Design the top platform of a classroom robot. It holds the lidar and the computer, and students load up to 6 kg beside them, half on each side. Coordinates run from the robot's centre, x right, y forward.

It rests on four posts with M3 threads at (±84, 29) and (±68, −111). On top come a lidar, 76 mm across, on M3 at x = ±20, y = 13 and 53, and a computer, 85 × 56 mm, centred at (0, −49), on M2.5 at x = −19 and 39, y = −73.5 and −24.5. A small adapter hangs below on M2.5 at (−10, 45) and (10, 27).

Leads come through at four places: motor ribbons at (±30, −91), two at each, with plugs 17 × 6 mm; battery leads at (−36, −19), in a grommet for a 24 × 12 mm slot; the lidar's lead at (0, 8), in a grommet for a 14 mm hole. Both grommets suit 2 mm sheet.

Users add a camera on a 1/4-20 screw at the nose, near y = 106, a 22 mm panel switch, and parts of their own. 2,000 a year.

This is a platform with many holes and no bends, so I have it laser cut from 5052-H32 and powder coated. At 2,000 a year a punching tool would only freeze the pattern.

The load sits on the strips beside the computer, about 35 mm wide, between posts 140 mm apart. With 30 N at mid-span, 2 mm sheet sees 30 × 140 / 4 / 23 = 46 MPa and sags about 1 mm. Yield is 193 MPa, and the grommets want 2 mm as well.

The camera gets a slot 26 × 7 mm along the centre line, to let it slide fore and aft on its 6.35 mm screw. The powder coat, some 0.08 mm on each wall, leaves 6.84 mm; a slot cut 6.5 mm wide would shrink to 6.34 mm, too tight for the screw. The nose narrows to 92 mm at its front edge. The switch hole goes to (−71, 5), clear of lidar and computer and close to a post, where the bending is small. It too allows for the coat: a 22 mm switch needs 22.3 to 22.7 mm, and a hole cut at 22 mm would shrink to 21.84 mm. Cut at 22.6 mm, it keeps 22.44 mm.

For users' own parts there are 43 spare holes from 3.4 to 6 mm, most of them ahead of the lidar, beside it and at the tail. The 30 smallest are for M3 screws: cut at 3 mm, they would shrink to 2.84 mm under the coat and pass none. Cut at 3.4 mm, they keep 3.24 mm.

CAD program (CadQuery, mm):

```python
"""Upper deck."""

import cadquery as cq

SIDES = (-1, 1)
CLEAR = {2.5: 2.9, 3: 3.4, 4: 4.5}  # clearance holes


def both(*points):
    """Each point, left and right of the centre line."""
    return [(side * x, y) for x, y in points for side in SIDES]


DECK_T = 2
DECK_HALF = [(0, -117, 30), (59, -125, 3), (77, -116, 2), (76, -62, 150), (90, 16, 60), (91, 44, 2), (75, 56, 14), (75, 104, 2), (46, 130, 3)]
PILLARS = both((84, 29), (68, -111))
SWITCH_HOLE = (-71, 5, 22.6)  # x, y, diameter: for a 22 mm panel switch, with room for the powder coat
UPPER_HOLES = {
    3.4: both((56, 113), (32, 100), (8, 112), (67, 54), (67, 64), (67, 74), (34, 63), (41, 50), (33, 47), (35, 10), (12, -113))
    + [(x, y) for x in (-8, 2, 12) for y in (78, 124)] + [(-19, -98), (35, -116)],
    4: both((49, -114)),
    4.5: both((33, 111)) + [(-72, -20)],
    5: both((54, 104), (10, -91), (15, -103)),
    6: both((63, -94)),
}
CAMERA_SLOT = (0, 106, 26, 7)  # x, y, length, width: for a 1/4-20 camera screw, with room for the powder coat
RIBBON_SLOT = (30, -91, 24, 7)
LINED_SLOT = (24, 12)  # for the battery leads' grommet
POWER_SLOT = (-36, -19)
LIDAR_LEAD_HOLE = (0, 8, 14)
BOARD_Y = -49
BOARD_HOLES = [(x, y) for x in (-19, 39) for y in (-24.5, 24.5)]  # Raspberry Pi pattern, 58 x 49
ADAPTER_Y = 36
ADAPTER_HOLES = [(10, 9), (-10, -9)]
LIDAR_Y = 33
LIDAR_HOLES = both((20, 20), (20, -20))


def deck_plate():
    """The platform's plate, with its corners rounded."""
    corners = DECK_HALF + [(-x, y, r) for x, y, r in DECK_HALF[:0:-1]]
    plate = cq.Workplane("XY").polyline([(x, y) for x, y, _ in corners]).close().extrude(DECK_T)
    for x, y, r in corners:
        plate = plate.edges(cq.selectors.NearestToPointSelector((x, y, DECK_T / 2))).fillet(r)
    return plate


deck = deck_plate()
fixings = [(CLEAR[3], PILLARS + [(x, LIDAR_Y + y) for x, y in LIDAR_HOLES]),
           (CLEAR[2.5], [(x, BOARD_Y + y) for x, y in BOARD_HOLES] + [(-x, ADAPTER_Y + y) for x, y in ADAPTER_HOLES])]
for d, places in [*UPPER_HOLES.items(), *fixings]:
    deck = deck.pushPoints(places).circle(d / 2).cutBlind(DECK_T)
for x, y, d in (SWITCH_HOLE, LIDAR_LEAD_HOLE):
    deck = deck.pushPoints([(x, y)]).circle(d / 2).cutBlind(DECK_T)
deck = (
    deck.pushPoints([CAMERA_SLOT[:2]]).slot2D(*CAMERA_SLOT[2:], angle=90).cutBlind(DECK_T)
    .pushPoints(both(RIBBON_SLOT[:2])).slot2D(*RIBBON_SLOT[2:]).cutBlind(DECK_T)
    .pushPoints([POWER_SLOT]).slot2D(*LINED_SLOT).cutBlind(DECK_T)
)

result = deck
```
